This housing carries the belt drive at the right end of a floor washer's roller. x runs outward from the machine's centre, y forward, z up from the floor.

- Roller axis: y 138, z 26. Its 8 mm shaft runs in two 688 bearings (8 × 16 × 5) that start at x 105.2 and 119.9, behind an 8 × 18 × 4 lip seal that starts at x 101.1. The roller turns round all this with a 24 mm bore.
- Motor: 36 mm across, axis y 41.2, z 35, front face at x 123.3, pilot 18 mm, four M3 on a 28 mm circle. The belt needs 0.8 mm of adjustment.
- Belt: x 126.2 to 131.2; pulley flanges 17 and 32.4 mm.
- Chassis: side wall at x 123, with two screw bosses at z 35, (114, 66) and (114, 88). The wall is open for the motor and, 10 mm wide from z 35 to 38, beside each boss.
- A flat cover closes you at x 132. A recess in it, 0.55 mm deep, clears the motor pulley's flange, which ends at x 132.05.

Stay between y 20 and 166, and under the tank at z 59. The belt pulls up to 68 N. Water and detergent surround it. 300,000 a year.

Bearings, seal and motor must keep their places under the belt's pull, so one moulding holds them all. Glass-filled nylon gives a thin section enough stiffness.

The case is a shallow tray with a 1.6 mm floor and 1.5 mm walls, open to the outside at x 132. That way belt and pulleys go in from the side and the flat cover seals the rim with a bead of sealant. A nose, 21.8 mm across at its root, reaches into the roller to x 101. It leaves at least 1.1 mm to the turning bore and about 1.7 mm of wall round the seal. Each bearing has its own seat and shoulder, entered from its own end, so the bore needs no undercut. The seats are 0.08 to 0.18 mm wider than the bearings, whose outer rings are set in epoxy.

The seal's seat is 17.95 mm because nylon grows as it takes up water. The motor's pilot and screw holes are slots, 0.8 mm longer than wide along y, to set the belt. Two lugs reach inward at z 35 and take vertical screws into the chassis. Five small bosses take the cover's screws.

The model, in build123d:

```python
"""Drive case."""

import math
from build123d import *

RIB_DRAFT = 0.6  # ribs, bosses and bores
PILOT = 2.3
CLEAR = 3.3
BOSS = 6.2
SMALL_PILOT = 1.75
SMALL_BOSS = 4.8


def tan(degrees):
    return math.tan(math.radians(degrees))


def polar(radius, degrees, about=(0, 0)):
    return about[0] + radius * math.cos(math.radians(degrees)), about[1] + radius * math.sin(math.radians(degrees))


def rect(u0, u1, v0, v1, r=0):
    return [(u0, v0, r), (u1, v0, r), (u1, v1, r), (u0, v1, r)]


def pad(u, v, across, along, r=0):
    return rect(u - across / 2, u + across / 2, v - along / 2, v + along / 2, r)


HEAD_SEAM = 35
DECK = 59
DRIVE_STEP = 20
ROLLER_Y = 138
ROLLER_D = 52
ROLLER_AT = (ROLLER_Y, ROLLER_D / 2)
BELT_SPAN = 97.2
MOTOR_AT = (ROLLER_Y - math.sqrt(BELT_SPAN**2 - (HEAD_SEAM - ROLLER_D / 2) ** 2), HEAD_SEAM)
MOTOR_PCD = 28
BELT_SET = 0.8
CASE_X, CASE_FLOOR, CASE_RIM = 123.3, 124.9, 132
ARM_BOTTOM, ARM_FRONT = 7.6, 162
CASE_LUGS, CASE_SCREWS = [(114, 66), (114, 88)], [(27, 52), (27, 14.2), (90, 52), (86, 14.2), (154, 51.5)]
NOSE_END, NOSE_D, BEARING_X = 101, 21.8, (105.2, 119.9)  # 688 bearings, 8 x 16 x 5
SEAL_SEAT = 17.95  # 18 H8 for an ISO 6194 seal once the nylon has taken up water


def point(axis, u, v, w):
    """The point at w along that axis; u and v are the other two coordinates, in the order x, y, z."""
    return Vector({"x": (w, u, v), "y": (u, w, v), "z": (u, v, w)}[axis])


def outline(axis, corners, w, grow=0.0):
    """A closed wire through corners (u, v, radius), moved outward by grow."""
    spots = [Vector(c[0], c[1]) for c in corners]
    hand = math.copysign(1, sum(a.cross(b).Z for a, b in zip(spots, spots[1:] + spots[:1])))
    bends = []
    for k, spot in enumerate(spots):
        come, go = (spot - spots[k - 1]).normalized(), (spots[(k + 1) % len(spots)] - spot).normalized()
        turn = math.atan2(come.cross(go).Z, come.dot(go))
        out = Vector(come.Y + go.Y, -come.X - go.X).normalized() * hand
        spot += out * (grow / math.cos(turn / 2))
        convex = math.copysign(1, turn * hand)
        r = max(corners[k][2] + convex * grow, 0.3) if len(corners[k]) > 2 and corners[k][2] else 0
        reach = r * abs(math.tan(turn / 2))
        bend = (spot - come * reach, spot - out * (convex * r * (1 / math.cos(turn / 2) - 1)), spot + go * reach)
        bends.append([point(axis, p.X, p.Y, w) for p in bend])
    edges = []
    for bend, following in zip(bends, bends[1:] + bends[:1]):
        if (bend[0] - bend[2]).length > 1e-6:
            edges.append(Edge.make_three_point_arc(*bend))
        if (bend[2] - following[0]).length > 1e-6:
            edges.append(Edge.make_line(bend[2], following[0]))
    return Wire(edges)


def prism(axis, corners, start, end, draft=RIB_DRAFT, grow=0.0):
    """An outline extruded from start to end along an axis. It narrows toward end by draft, or widens if that is negative."""
    if not draft:
        return Solid.extrude(Face(outline(axis, corners, start, grow)), point(axis, 0, 0, end - start))
    near, far = outline(axis, corners, start, grow), outline(axis, corners, end, grow - abs(end - start) * tan(draft))
    sides = []
    for a, b in zip(near.edges(), far.edges()):
        if a.geom_type == GeomType.LINE:
            sides.append(Face(Wire.make_polygon([a @ 0, a @ 1, b @ 1, b @ 0])))
        elif ((a.arc_center - b.arc_center).cross(point(axis, 0, 0, 1))).length < 1e-6:
            about = Axis(a.arc_center, (a @ 0 - a.arc_center).cross(a % 0))
            sides.append(Face.revolve(Edge.make_line(a @ 0, b @ 0), math.degrees(a.length / a.radius), about))
        else:
            sides.append(Face.make_surface_from_curves(a, b))
    return Solid(Shell([Face(near), Face(far), *sides])).fix()


def post(axis, at, d, start, end, draft=RIB_DRAFT):
    """A round pin or hole, d across at start. It narrows toward end by draft, or widens if that is negative."""
    base = Plane(point(axis, at[0], at[1], start), z_dir=point(axis, 0, 0, end - start))
    high = abs(end - start)
    return Solid.make_cone(d / 2, d / 2 - high * tan(draft), high, base) if draft else Solid.make_cylinder(d / 2, high, base)


def turned(axis, at, profile):
    """A profile of (radius, place along the axis, corner radius), revolved about the axis through at."""
    flat = {"x": "z", "y": "z", "z": "y"}[axis]
    corners = [(p[1], p[0], *p[2:]) for p in profile] if axis == "x" else profile
    return Solid.revolve(Face(outline(flat, corners, 0)), 360, Axis((0, 0, 0), point(axis, 0, 0, 1))).translate(point(axis, at[0], at[1], 0))


def join(*solids):
    add(list(solids))


def cut(*solids):
    add(list(solids), mode=Mode.SUBTRACT)


def boss(axis, at, face, root, d=BOSS):
    """A screw boss from its face back to the wall that it stands on."""
    return post(axis, at, d, face, root, -RIB_DRAFT)


def pilot(axis, at, face, floor, d=PILOT):
    """The cored hole in a boss, with a lead-in."""
    way = math.copysign(1, floor - face)
    return turned(axis, at, [(0, face - way * 0.2), (d / 2 + 0.35, face - way * 0.2), (d / 2 + 0.35, face), (d / 2 + 0.04, face + way * 0.5),
                             (d / 2 + 0.04 - abs(floor - face) * tan(0.55), floor), (0, floor)])


def motor_slot(at, d, start, end):
    """A hole along x, drawn out along the belt so that the motor can be set."""
    return prism("x", pad(*at, d + BELT_SET, d, d / 2), start, end, 0)


def arm_plan(rear):
    return [(rear + 0.6, ARM_BOTTOM, 3), (ARM_FRONT, ARM_BOTTOM, 21), (ARM_FRONT, DECK - 0.3, 5), (rear + 0.6, DECK - 0.3, 3)]


MOTOR_SCREWS = [polar(MOTOR_PCD / 2, a, MOTOR_AT) for a in (85, 175, 265, 355)]

near, far = BEARING_X
with BuildPart() as case:
    join(prism("x", arm_plan(DRIVE_STEP), CASE_RIM, CASE_X))
    cut(prism("x", arm_plan(DRIVE_STEP), CASE_RIM + 0.1, CASE_FLOOR, RIB_DRAFT, -1.5))
    join(post("x", ROLLER_AT, NOSE_D, CASE_X + 0.5, NOSE_END), *[boss("x", at, CASE_RIM, CASE_FLOOR - 0.5, SMALL_BOSS) for at in CASE_SCREWS])
    join(*[prism("x", rect(y - 4.8, y + 4.8, HEAD_SEAM - 0.06, HEAD_SEAM + 2.86), CASE_X + 0.5, x - 5, 0.55) for x, y in CASE_LUGS])
    cut(turned("x", ROLLER_AT, [(0, NOSE_END - 1), (9.4, NOSE_END - 1), (9.4, NOSE_END), (SEAL_SEAT / 2, NOSE_END + 0.7), (SEAL_SEAT / 2, near - 0.1), (8.09, near - 0.1),
                                (8.04, near + 5), (7, near + 5), (7.1, far), (8.04, far), (8.09, CASE_FLOOR - 0.4), (8.4, CASE_FLOOR), (8.4, CASE_FLOOR + 1), (0, CASE_FLOOR + 1)]))
    cut(motor_slot(MOTOR_AT, 18.2, CASE_X - 1, CASE_FLOOR + 1), *[motor_slot(at, 3.3, CASE_X - 1, CASE_FLOOR + 1) for at in MOTOR_SCREWS])
    cut(*[pilot("x", at, CASE_RIM, CASE_FLOOR, SMALL_PILOT) for at in CASE_SCREWS], *[post("z", at, CLEAR, HEAD_SEAM - 1, HEAD_SEAM + 4, 0) for at in CASE_LUGS])

result = case.part
```
